The liquid end of a dosing pump, with its ports facing up. Staff want to see bubbles in it. Depths are from the face that meets the pump's housing.

- Housing: centring spigot 17.94 mm across and 1.5 mm high; M3 tapped holes on a 19 mm square.
- A lip seal, 10 × 14 × 3 mm, sits just beyond the spigot, backed by the housing.
- The 10 mm piston reaches 18.8 mm deep, and 19.1 mm at its stop.
- A three-way valve mounts on one side: three 1.6 mm openings in a row, 6 mm apart, for inlet, chamber and outlet. Its M2 screws are 6.5 mm either side of the row's middle.
- Two 1/4-28 UNF flat-bottom ports, 12 mm apart, in the end opposite the housing. Fittings seal 6.35 mm deep.
- 4 bar in work, 22 bar in a blockage; aqueous reagents only.
- 2,400 a year, with no money for a mould.

Clear acrylic shows bubbles and suits aqueous liquids. With no mould, the head is milled from block, 30 mm square and 33 mm long. Gland, seal seat and chamber are cut in one holding, so they share an axis.

The chamber is 10.5 mm across and 19.5 mm deep, which leaves 0.4 mm beyond the piston at its stop and little dead volume. It ends in a cone. The valve's middle passage meets the cone's tip, the highest point in use, so air goes out first.

A tap can't reach a blind floor. Each port is therefore drilled 9 mm deep and threaded to 7.6 mm, and a pressed-in seat makes the flat floor at 6.35 mm. The valve's screws get holes for metal inserts, since M2 threads in acrylic would strip.

At 22 bar the mean stress beside the 14 mm seal bore is 2.2 × 14 / 16 = 1.9 MPa. The thinnest wall, between a side passage and a screw hole, is 1.0 mm.

The part in CadQuery (millimetres):

```python
"""Port head, drawn upside down: z = 0 at the face that meets the housing, and the ports face -Z."""

import math
import cadquery as cq

M2, M3, M4 = 2, 3, 4
CLEAR = {M2: 2.4, M3: 3.4, M4: 4.5}
LEAD_IN = 0.3
HEAD_SQUARE = 19
GLAND_D = 18
GLAND_H = 1.5
HEAD_W = 30
HEAD_L = 33
HEAD_EDGE = 1.5
SEAL_D = 14
SEAL_ROOM = 3.2
CHAMBER_D, CHAMBER_L, PASSAGE_D, PASSAGE_DROP, PASSAGE_X = 10.5, 19.5, 1.6, 22, 6
PASSAGE_PAST = 1
PORT_D = 6.35
PORT_DRILL = 5.5
PORT_HOLE, PORT_THREAD = 9, 7.6  # a tap can't reach a floor, so a pressed-in seat is the floor and full thread runs down to it
VALVE_SCREW = 6.5
INSERT_D = 3
INSERT_HOLE = 5.5
GLAND_DEPTH = GLAND_H + 0.1


def slope(degrees):
    return math.tan(math.radians(degrees))


def half_section(*points):
    """A section in (radius, z), to be revolved about Z."""
    return cq.Workplane("XZ").polyline(points).close()


half, gland, seal, floor = HEAD_W / 2, GLAND_D / 2, SEAL_D / 2, -GLAND_H - SEAL_ROOM

head = cq.Workplane("XY").rect(HEAD_W, HEAD_W).extrude(-HEAD_L).edges("|Z").chamfer(HEAD_EDGE)
head = head.cut(
    half_section((0, 0), (gland + LEAD_IN, 0), (gland, -LEAD_IN), (gland, -GLAND_DEPTH), (seal + LEAD_IN, -GLAND_DEPTH), (seal, -GLAND_DEPTH - LEAD_IN), (seal, floor),
                 (CHAMBER_D / 2, floor), (CHAMBER_D / 2, -CHAMBER_L), (0, -CHAMBER_L - CHAMBER_D / 2 / slope(59)))
    .revolve(360, (0, 0, 0), (0, 1, 0))
)
head = head.cut(
    cq.Workplane("XY").rarray(HEAD_SQUARE, HEAD_SQUARE, 2, 2).circle(CLEAR[M3] / 2).extrude(-HEAD_L)
)

# inlet and outlet
for diameter, depth in (
    (PORT_D, PORT_THREAD),
    (PORT_DRILL, PORT_HOLE),
    (PASSAGE_D, HEAD_L - PASSAGE_DROP + PASSAGE_PAST),
):
    head = head.cut(
        cq.Workplane("XY", origin=(0, 0, -HEAD_L))
        .pushPoints([(-PASSAGE_X, 0), (PASSAGE_X, 0)])
        .circle(diameter / 2)
        .extrude(depth)
    )

# from the valve's face to the inlet, the chamber's tip and the outlet
head = head.cut(
    cq.Workplane("XZ", origin=(0, half, -PASSAGE_DROP))
    .pushPoints([(x, 0) for x in (-PASSAGE_X, 0, PASSAGE_X)])
    .circle(PASSAGE_D / 2)
    .extrude(half + PASSAGE_PAST)
)
head = head.cut(
    cq.Workplane("XZ", origin=(0, half, -PASSAGE_DROP))
    .pushPoints([(0, side * VALVE_SCREW) for side in (-1, 1)])
    .circle(INSERT_D / 2)
    .extrude(INSERT_HOLE)
)

result = head
```
